This pinion turns the arm turret of a robot. Heights are from the lower face of the turret's gear.

- Turret gear: 60 teeth, module 3, 20 degree pressure angle, its teeth from 0 upward. Shaft distance 115.5 mm.
- Motor shaft: upright, 20 mm, with two opposite 6 × 28 keys. A shoulder at −10 and a circlip at 19 hold the pinion.
- The motor's mounting plate has its top at −3, with a 50 mm hole round the shaft. The deck's underside is at 23.
- Turret torque: 250 N m running, 400 N m peak, reversing. The arm's weight holds the teeth loaded on slopes.
- Grease only. 30 a year.

The shaft distance leaves 115.5 − 90 = 25.5 mm of pitch radius, which is 17 teeth of module 3. That is about the fewest that can be hobbed at 20 degrees without undercut.

At peak the teeth carry 400 / 0.09 = 4.4 kN. Over 19 mm of face that gives about 260 MPa at the root, with reversals, so the pinion is 42CrMo4, hobbed and hardened, with its bore ground afterwards.

The teeth fill the height from 0 to 19. Below them a 36 mm hub reaches down 10 mm to the shaft's shoulder, through the plate's 50 mm hole. It lengthens the bore to 29 mm, so that the 28 mm keys lie wholly inside it. The pinion's 113 N m puts 11.3 kN on the shaft's surface, and two broached keyways halve that for each key. Under the tooth roots about 9 mm of metal remains over the keyways.

The part in CadQuery (millimetres):

```python
"""Turret pinion."""

import math
import cadquery as cq

LEAD_IN = 0.5
KEY = {4: (4, 2.5, 1.8), 5: (5, 3, 2.3), 6: (6, 3.5, 2.8), 8: (7, 4, 3.3)}  # DIN 6885 by width: height, depth in shaft, depth in hub


def polar(radius, angle):
    return radius * math.cos(math.radians(angle)), radius * math.sin(math.radians(angle))


def pitch_radius(module, teeth):
    return module * teeth / 2


TURRET_PINION = (3, 17, 0.2)  # module, teeth, backlash
PINION_WIDE = 19
PINION_BORE = 20
PINION_KEY = (6, 28)
PINION_HUB = (36, 10)


def gear_outline(module, teeth, backlash):
    """Involute teeth of 20 degrees, the first on +x."""
    r, pressure = pitch_radius(module, teeth), math.radians(20)
    base, root, tip = r * math.cos(pressure), r - 1.25 * module, r + module

    def involute(a):
        return math.tan(a) - a

    def half(at):
        roll = involute(pressure) - involute(math.acos(min(base / at, 1)))
        return math.degrees(math.pi / 2 / teeth - backlash / 2 / r + roll)

    step = 360 / teeth
    radii = [base + (tip - base) * (k / 4) ** 1.5 for k in range(5)]
    outline = cq.Workplane("XY").moveTo(*polar(root, -half(base)))
    for k in range(teeth):
        a = k * step
        outline = (
            outline.lineTo(*polar(base, a - half(base)))
            .spline([polar(at, a - half(at)) for at in radii[1:]], includeCurrent=True)
            .threePointArc(polar(tip, a), polar(tip, a + half(tip)))
            .spline([polar(at, a + half(at)) for at in radii[-2::-1]], includeCurrent=True)
            .lineTo(*polar(root, a + half(base)))
            .threePointArc(polar(root, a + step / 2), polar(root, a + step - half(base)))
        )
    return outline.close()


def make_turret_pinion():
    d, hub = PINION_HUB
    width = PINION_KEY[0]
    length = hub + PINION_WIDE
    bottom = cq.Workplane("XY", origin=(0, 0, -hub))
    bore = bottom.circle(PINION_BORE / 2).extrude(length)
    keyways = bottom.rect(PINION_BORE + 2 * KEY[width][2], width).extrude(length)
    return (
        gear_outline(*TURRET_PINION)
        .extrude(PINION_WIDE)
        .union(bottom.circle(d / 2).extrude(hub))
        .cut(bore)
        .faces("<Z")
        .edges()
        .chamfer(LEAD_IN)
        .cut(keyways)
    )


result = make_turret_pinion()
```
